- Holds the lamp of an optical encoder at the rear of a servo motor, and guards the rim of its glass disc.
- Datum: the rear bracket's back face, on the axis, heights rearward.
- It centres on a boss 41 mm in diameter and 5.5 high.
- Three hexagonal posts, 5 across flats and 10 high, clamp it by M2.5 studs on a 57 mm circle at 0, 120 and 240 degrees. A socket spanner tightens them. The circuit board lies on the posts at height 12.
- Disc: 50 mm in diameter, from 8 to 9 high, turning at up to 6000 rpm.
- Lamp: 4.6 mm in diameter and 5 high, 23.3 mm from the axis at 180 degrees. Its two leads, 2.5 apart, run outward to a radius of 30 and then up to the board.
- A steel cup of 66 mm bore comes down over board and disc, to height 6.1.
- About 95 °C, dry, no load but the clamping.
- Yearly need: 30,000.

The lamp must stay on the disc's tracks while the motor heats up, so I take PPS with 40% glass, which is stiff and keeps its size at 95 °C. It is moulded as a flat ring with a wall on it, parted at its foot.

The ring is 2 mm thick, which with the 10 mm posts puts the board at 12. Its 41.2 mm bore fits the boss with 0.1 a side, and its 63 mm rim leaves 1.65 outside the holes for the studs.

The lamp is glued in a seat 0.5 deep. Its top then stands at 6.5, and 1.5 stays free under the disc.

A wall of 53 mm bore, 1.6 thick at its foot, passes the disc's rim at 1.6 mm and ends 0.5 under the board. The posts stand in its path, so it has three gaps of 10.5 mm, wide enough for the spanner. A fourth gap, 8 wide, lets the lamp's leads out.

The model, in CadQuery:

```python
"""Encoder base. Centres on the rear bracket's pilot; carries the lamp, and a wall round the disc."""

import math
import cadquery as cq

MOULD_DRAFT = 1
GLUE = 0.05
REAR_BOSS_D = 41
POST_CIRCLE = 57
TRACK_R = 23.3
BASE_D = 63
BASE_T = 2
BASE_PLAY = 0.2
BASE_WALL = (53, 1.6, 9.5)  # bore, thickness, height
BASE_HOLE = 2.7
POST_GATE = 10.5  # room for a socket spanner
LAMP_D = 4.6
LAMP_GATE = 8


def tan(degrees):
    return math.tan(math.radians(degrees))


def polar(radius, degrees):
    return radius * math.cos(math.radians(degrees)), radius * math.sin(math.radians(degrees))


POST_SPOTS = [polar(POST_CIRCLE / 2, 120 * k) for k in range(3)]


def half_section(*points):
    """A closed profile through (radius, z) points, to be revolved about z."""
    return cq.Workplane("XZ").polyline(points).close()


bore, thick, high = BASE_WALL
lean = high * tan(MOULD_DRAFT)

plate = (
    cq.Workplane("XY")
    .circle(BASE_D / 2)
    .circle((REAR_BOSS_D + BASE_PLAY) / 2)
    .pushPoints(POST_SPOTS)
    .circle(BASE_HOLE / 2)
    .extrude(BASE_T)
)

wall = half_section(
    (bore / 2, BASE_T),
    (bore / 2 + thick, BASE_T),
    (bore / 2 + thick - lean, BASE_T + high),
    (bore / 2 + lean, BASE_T + high),
).revolve(360, (0, 0, 0), (0, 1, 0))

lamp_gap = (
    cq.Workplane("XY", origin=(0, 0, BASE_T))
    .center(-bore / 2, 0)
    .rect(8, LAMP_GATE)  # gap for the lamp's leads
    .extrude(high, taper=-MOULD_DRAFT)
)
post_gaps = (
    cq.Workplane("XY", origin=(0, 0, BASE_T))
    .polarArray(bore / 2, 0, 360, len(POST_SPOTS))
    .rect(8, POST_GATE)
    .extrude(high, taper=-MOULD_DRAFT)
)
wall = wall.cut(lamp_gap).cut(post_gaps)

lamp_seat = (
    cq.Workplane("XY", origin=(-TRACK_R, 0, BASE_T))
    .circle(LAMP_D / 2 + GLUE)
    .extrude(-0.5)  # the lamp's seat
)

result = plate.union(wall).cut(lamp_seat)
```
